Three crossbars carry the cargo floor of a delivery cart: front, middle and rear. One part should serve all three places, which makes 300 a year. Distances are from the cart's centre line.

- It is welded between aluminium side frames of 20 mm square tube, whose inner faces are 222 mm out on each side.
- It stands on two pillars, 135.5 mm out, each with an M6 thread in its top.
- In the middle and rear places the floor lies on top and must lie flat. In the front place it ends 3 mm behind the bar, and the side frames hold it up there.
- In the front place, an upright sheet wall is fixed to its rear face, 170 mm out, at mid height.
- In the rear place, two 3 mm leads on each side rise from below, 188 mm out, and go on into the side frame.
- Load: 100 kg, at worst all at the middle of one bar.
- Low mass matters.

A hollow bar suits both jobs, carrying the floor and hiding the leads. I choose 20 × 20 × 2 mm tube in 6063-T6. It matches the side frames, so the top faces weld up flush. The length is 444 mm.

With 981 N midway between pillars 271 mm apart, the moment is 66 Nm, which gives about 92 MPa. That leaves a fair margin, and the welds are far from the middle.

The pillar screws are buried. A 6.6 mm hole in the lower wall takes the screw, and a 12 mm hole above it passes head and key, so nothing stands up under the floor. Two 12 mm holes in the lower wall take grommets for the leads. Two 3.4 mm holes in the rear face suit 4.2 mm tapping screws for the wall.

Each place leaves some holes unused. That is cheaper than keeping three kinds of bar apart. They are sawn and drilled in one jig.

The model, in OpenSCAD:

```openscad
// Floor bar.

$fn = 96;
eps = 0.01;

SIDES = [1, -1];  // left, right
TUBE_WALL = 2;
TUBE_R = 3;
RAIL_X = 135.5;
BAR = 20;
HOOP_X = 232;
HOOP_INNER = HOOP_X - BAR / 2;
BULKHEAD_SCREWS = [170, -170];
FLOOR_LEADS = [188, -188];
LEAD_HOLE = 12;
SCREW_HOLE = 6.6;
SCREW_ACCESS = 12;

module rounded_square(size, r) {
    offset(r = r) square(size - 2 * r, center = true);
}

// A square hollow section along x, centred on the origin.
module tube(size, length) {
    rotate([90, 0, 90])
        linear_extrude(length, center = true)
            difference() {
                rounded_square(size, TUBE_R);
                rounded_square(size - 2 * TUBE_WALL, TUBE_R - TUBE_WALL);
            }
}

// A screw hole in the lower wall of a tube, with room for head and key in the upper.
module buried_screw(size) {
    translate([0, 0, -size / 2 - eps]) cylinder(d = SCREW_HOLE, h = size / 2 + eps);
    cylinder(d = SCREW_ACCESS, h = size / 2 + eps);
}

difference() {
    tube(BAR, 2 * HOOP_INNER);

    for (s = SIDES)
        translate([s * RAIL_X, 0, 0]) buried_screw(BAR);

    for (x = FLOOR_LEADS)
        translate([x, 0, -BAR]) cylinder(d = LEAD_HOLE, h = BAR);

    for (x = BULKHEAD_SCREWS)
        translate([x, BAR, 0]) rotate([90, 0, 0]) cylinder(d = 3.4, h = BAR);
}
```
